This bridge roofs the winding gear of a self-winding watch (200,000 a year) and carries its 2.7 g rotor, also through a 1 m fall, on a central bearing: body 5.1 mm, flange 8.0 x 0.3 mm with its top at height 1.5, three M0.6 screws at radius 3.3. From the movement's centre, with heights above the bridge below, it holds a 1.0 x 0.3 mm jewel at 7.55 mm/68.6°, underside at 1.2; locates in holes of 0.61 at 7.85 mm/108.3° and 0.85 at 9.55 mm/103°; and takes M0.7 screws at 9.5 mm/132°, 205° and −5.8°. It must clear a 9.05 mm ratchet wheel at 6.72 mm/27° (top 0.4; its 2.0 mm screw head 0.8), a 6.3 mm saw-toothed wheel under the jewel and the pawl lever from the centre to it (top 0.7), and leave the regulator at 8.56 mm/−88° (reach 4.4 mm, top 0.25; the 2.9 mm shock setting at its centre 0.5) reachable, within radius 10.8 and height 1.53.

Roof and bearing seat have to share 1.5 mm of height. I use brass C260, blanked, milled on both sides, drilled and nickel plated.

- A 17.2 mm disc has the full 1.5 mm. A flange 1.1 mm thick reaches radius 10.4 for the three screws, and is cut away towards the balance to open the regulator.
- Underneath, a pocket 0.55 deep clears the ratchet wheel by 0.15 and the shock setting by 0.05, and one 0.8 deep clears the saw-toothed wheel by 0.1. A 2.6 mm hole lets the ratchet screw's head stand through.
- Holes of 0.59 and 0.80 mm take a pin and a post that drop into the bridge below.
- Over the deep pocket the bearing's ledge is only 0.4 mm thick. Where that pocket meets two of the bearing screws, islands of 1.1 mm diameter keep 0.65 mm of thread.

That ledge is the place to watch in the fall test. Two sight holes show the saw teeth. I drill no oil hole beside them, at 6 mm/113.8°: it would end on the solid top of the bridge below and oil nothing.

The model, in FreeCAD:

```python
"""Automatic bridge. The top of the bridge below, from which the brief counts heights, is at z = 4.5."""

import FreeCAD as App
import Part
from FreeCAD import Vector
from math import acos, asin, atan2, cos, degrees, radians, sin

O = Vector(0, 0, 0)


def polar(r, angle, start=O):
    return start + Vector(r * cos(radians(angle)), r * sin(radians(angle)), 0)


def heading(a, b):
    return degrees(atan2(b.y - a.y, b.x - a.x))


BRIDGE_TOP = 4.5
AUTO_LOW, AUTO_HIGH, AUTO_STEP, AUTO_TOP = 5.05, 5.3, 5.6, 6.0
TIGHT = 0.01
AUTO_R = 10.4
DISC_R = 8.6
BEARING_R = 4.0
RACE_R = 2.55
OGIVE = (1.45, 1.3, 1.45)
LEAF = (1.1, 0.75, 1.6)
RATCHET, TRANSMISSION_PINION = (0.19, 45, OGIVE), (0.19, 9, LEAF)
BARREL, CENTRE_PINION = (0.164, 72, OGIVE), (0.164, 10, LEAF)  # 7.2 hours a turn
FOURTH_WHEEL, ESCAPE_PINION = (0.115, 70, OGIVE), (0.115, 7, LEAF)  # 600 x 15 x 2 beats


def apart(a, b):
    return a[0] * (a[1] + b[1]) / 2


def tip(wheel):
    return wheel[0] * (wheel[1] / 2 + wheel[2][1])


BARREL_AT, SAW_REACH = polar(apart(BARREL, CENTRE_PINION), 27), 7.55
SAW_AT = polar(SAW_REACH, heading(O, BARREL_AT) + degrees(acos(
    (SAW_REACH**2 + BARREL_AT.Length**2 - apart(RATCHET, TRANSMISSION_PINION)**2) / (2 * SAW_REACH * BARREL_AT.Length))))
ESCAPE_AT = polar(apart(FOURTH_WHEEL, ESCAPE_PINION), 225)
JEWEL_D = 1.0
PIN = 0.6
POST = 0.8
LINE = -58
PALLET_REACH = 3.3
FORK_REACH = 3.1
PALLET_AT = polar(PALLET_REACH, LINE, ESCAPE_AT)
BALANCE_AT = polar(FORK_REACH, LINE, PALLET_AT)
BALANCE_R = 4.3
BEARING_SCREW = (0.6, 0.15, 0.8, 1.0, 0.18)
AUTO_SCREWS = [polar(9.5, 132), polar(9.5, -5.8), polar(9.5, 205)]
AUTO_PIN = polar(7.85, 108.3)
AUTO_POST = polar(9.55, 103)
AUTO_SEAT = 5.2
BEARING_SCREWS, BEARING_SEAT = [polar(3.3, a) for a in (0, 120, 240)], 5.7


def prism(wire, start, end):
    return Part.Face(wire).translated(Vector(0, 0, start)).extrude(Vector(0, 0, end - start))


def discs(r, start, end, *places):
    return [Part.makeCylinder(r, end - start, p + Vector(0, 0, start)) for p in places]


def link(a, ra, b, rb):
    """Two discs and the web between their tangents."""
    way, side = heading(a, b), 90 + degrees(asin((rb - ra) / (b - a).Length))
    a1, a2 = polar(ra, way + side, a), polar(ra, way - side, a)
    b1, b2 = polar(rb, way - side, b), polar(rb, way + side, b)
    return Part.Wire([
        Part.Arc(a1, polar(ra, way + 180, a), a2).toShape(),
        Part.LineSegment(a2, b1).toShape(),
        Part.Arc(b1, polar(rb, way, b), b2).toShape(),
        Part.LineSegment(b2, a1).toShape(),
    ])


def band(inner, outer, start, end):
    """The sketch of a sector of a ring."""
    middle = (start + end) / 2
    a1, a2 = polar(inner, start), polar(inner, end)
    b1, b2 = polar(outer, end), polar(outer, start)
    return Part.Wire([
        Part.Arc(a1, polar(inner, middle), a2).toShape(),
        Part.LineSegment(a2, b1).toShape(),
        Part.Arc(b1, polar(outer, middle), b2).toShape(),
        Part.LineSegment(b2, a1).toShape(),
    ])


thickness = AUTO_STEP - BRIDGE_TOP
outline = [polar(11, 102.5), polar(9.85, 96), polar(8.2, 99), polar(8.2, 36.5), polar(11, 33),
           Vector(12, 14, 0), Vector(-3, 14, 0)]
opening = prism(Part.makePolygon(outline + outline[:1]), BRIDGE_TOP, AUTO_STEP)
flange = Part.makeCylinder(AUTO_R, thickness, Vector(0, 0, BRIDGE_TOP)).cut(opening)
corners = [e for e in flange.Edges if e.BoundBox.ZLength > thickness / 2 and e.CenterOfMass.y > DISC_R]
flange = flange.makeFillet(0.4, corners)
flange = flange.cut(prism(band(DISC_R - 1, 11, 218, 325), BRIDGE_TOP, AUTO_STEP))  # lays the regulator open
bridge = flange.fuse(discs(DISC_R, BRIDGE_TOP, AUTO_TOP, O)).removeSplitter()

# room for the ratchet wheel and the regulator
bridge = bridge.cut(discs(tip(RATCHET) + 0.08, BRIDGE_TOP, AUTO_LOW, BARREL_AT))
bridge = bridge.cut(discs(BALANCE_R + 0.25, BRIDGE_TOP, AUTO_LOW, BALANCE_AT))
bridge = bridge.cut(discs(4.6, BRIDGE_TOP, AUTO_LOW, O)).removeSplitter()

# room for the pawl lever
lever_room = prism(link(O, 2.7, SAW_AT, 3.85), BRIDGE_TOP, AUTO_HIGH)
lever_room = lever_room.cut(discs(0.55, BRIDGE_TOP, AUTO_HIGH, *BEARING_SCREWS))
bridge = bridge.cut(lever_room)

bridge = bridge.cut(discs(RACE_R + 0.025, BRIDGE_TOP, BEARING_SEAT, O))
bridge = bridge.cut(discs(BEARING_R + 0.05, BEARING_SEAT, AUTO_TOP, O))

bridge = bridge.cut(discs(0.8 / 2, BRIDGE_TOP, AUTO_STEP, *AUTO_SCREWS))
bridge = bridge.cut(discs(1.45 / 2, AUTO_SEAT, AUTO_STEP, *AUTO_SCREWS))

bridge = bridge.cut(discs((JEWEL_D - TIGHT) / 2, BRIDGE_TOP, AUTO_TOP, SAW_AT))
bridge = bridge.cut(discs((PIN - TIGHT) / 2, BRIDGE_TOP, AUTO_TOP, AUTO_PIN))
bridge = bridge.cut(discs(POST / 2, BRIDGE_TOP, AUTO_TOP, AUTO_POST))
bridge = bridge.cut(discs(BEARING_SCREW[0] / 2, BRIDGE_TOP, AUTO_TOP, *BEARING_SCREWS))
# room for the ratchet screw's head, and two sight holes
bridge = bridge.cut(discs(2.6 / 2, BRIDGE_TOP, AUTO_TOP, BARREL_AT))
bridge = bridge.cut(discs(1.1 / 2, BRIDGE_TOP, AUTO_TOP, polar(7.75, 90.7), polar(7.5, 48.3)))

result = bridge.removeSplitter()
Part.show(result)
```
